- This plate is the belly of a 5-inch quadcopter frame. It clamps four arm roots from below and carries the nose.
- Positions are in mm, x forward and y from the centreline.
- Arm screws, M3, each with a washer 9.6 mm across under its head: (23.7, ±25.1), (18.2, ±8), (−23.7, ±25), (−14.4, ±9.8).
- A loose key between the arm roots reaches back to x = −13 and must stay covered.
- M3 standoffs at (68, ±12) and (28, ±12).
- Two upright camera walls, 2 mm thick, each stand in it with a tab 5.5 mm long at (60.2, ±12). They must seat squarely.
- Load: up to 1.55 N m from each arm, shared with a plate above; knocks at the nose.
- Used outdoors, over grass and concrete.
- 300 a year.

The plate has to join the arm roots to the nose, and nothing mounts behind the rear arms. So it ends there in a V that leaves the key covered and every washer fully supported, about 1 mm inside the edge at the tightest places.

It is routed from 2.5 mm phenolic laminate, which needs no tooling for a changing outline. Between front and rear arms the sides draw in to a waist, and three windows in the nose take out sheet between the standoffs.

All screw holes are 3.2 mm, for free-passing M3. The tab slots are 5.6 × 2.1 mm, which gives 0.1 mm of play. A round cutter would leave their corners filled and hold a square tab off its seat, so each corner has a 1.2 mm relief.

The part in build123d (millimetres):

```python
"""Lower plate."""

from build123d import *

MAIN_T = 2.5
SIDE_T = 2.0
M3_CLEAR = 3.2
FRONT_BOLTS = [(23.7, 25.1), (18.2, 8.0)]  # outer, inner
REAR_BOLTS = [(-23.7, 25.0), (-14.4, 9.8)]
BODY_Y, POST_Y = 15.5, 12.0
NOSE_X = 68.0
CAGE_X = 28.0
FRONT_TAB_X = 60.2
TAB_L = 5.5
TAB_PLAY = 0.1
RELIEF_D = 1.2
WAIST = (0, 17.6, 2)
LOWER_NOSE = [(71.3, BODY_Y, 3.5), (75, 0, 40)]
LOWER_OUTLINE = [(-14.2, 0, 1.5), (-30, 20.5, 8), (-29.6, 28.5, 5), (-22.6, 32.2, 5), WAIST, (25.3, 33.2, 6), (36.8, BODY_Y, 15), *LOWER_NOSE]
LOWER_VENT = [(30.6, 4.2, 1.2), (40.5, 4.2, 3), (50.8, 9.6, 1.2), (36, 9.6, 2)]
LOWER_WINDOW = [(41.5, 0, 2), (61.3, 6.5, 3), (65.8, 0, 2)]


def whole(half):
    """All corners of an outline that is symmetric about x, from its +y half."""
    return half + [(x, -y, r) for x, y, r in reversed(half) if y]


def flipped(corners):
    return [(x, -y, r) for x, y, r in reversed(corners)]


def pairs(points):
    return [(x, side * y) for x, y in points for side in (1, -1)]


def posts(*xs):
    return pairs([(x, POST_Y) for x in xs])


def profile(corners, plane=Plane.XY, grow=0.0):
    """The sketch of a polygon with rounded corners, grown all round if asked."""
    with BuildSketch(plane) as sketch:
        with BuildLine():
            FilletPolyline(*[c[:2] for c in corners], radius=[c[2] for c in corners], close=True)
        make_face()
        if grow:
            offset(amount=grow)
    return sketch.sketch


def tab_slots(*xs):
    """Slots for the side plates' tabs, with a relief at each corner."""
    length, width = TAB_L + TAB_PLAY, SIDE_T + TAB_PLAY
    with BuildSketch() as sketch:
        with Locations(*posts(*xs)):
            Rectangle(length, width)
            with GridLocations(length - RELIEF_D, 0, 2, 1):
                SlotCenterToCenter(width, RELIEF_D, rotation=90)
    return sketch.sketch


OUTER_BOLTS, INNER_BOLTS = (pairs(bolts) for bolts in zip(FRONT_BOLTS, REAR_BOLTS))
CLAMP_BOLTS = OUTER_BOLTS + INNER_BOLTS

with BuildPart() as plate:
    extrude(profile(whole(LOWER_OUTLINE)), MAIN_T)
    for window in (LOWER_VENT, flipped(LOWER_VENT), whole(LOWER_WINDOW)):
        extrude(profile(window), MAIN_T, mode=Mode.SUBTRACT)
    extrude(tab_slots(FRONT_TAB_X), MAIN_T, mode=Mode.SUBTRACT)
    with Locations(*CLAMP_BOLTS, *posts(NOSE_X, CAGE_X)):
        Hole(M3_CLEAR / 2)

result = plate.part
```
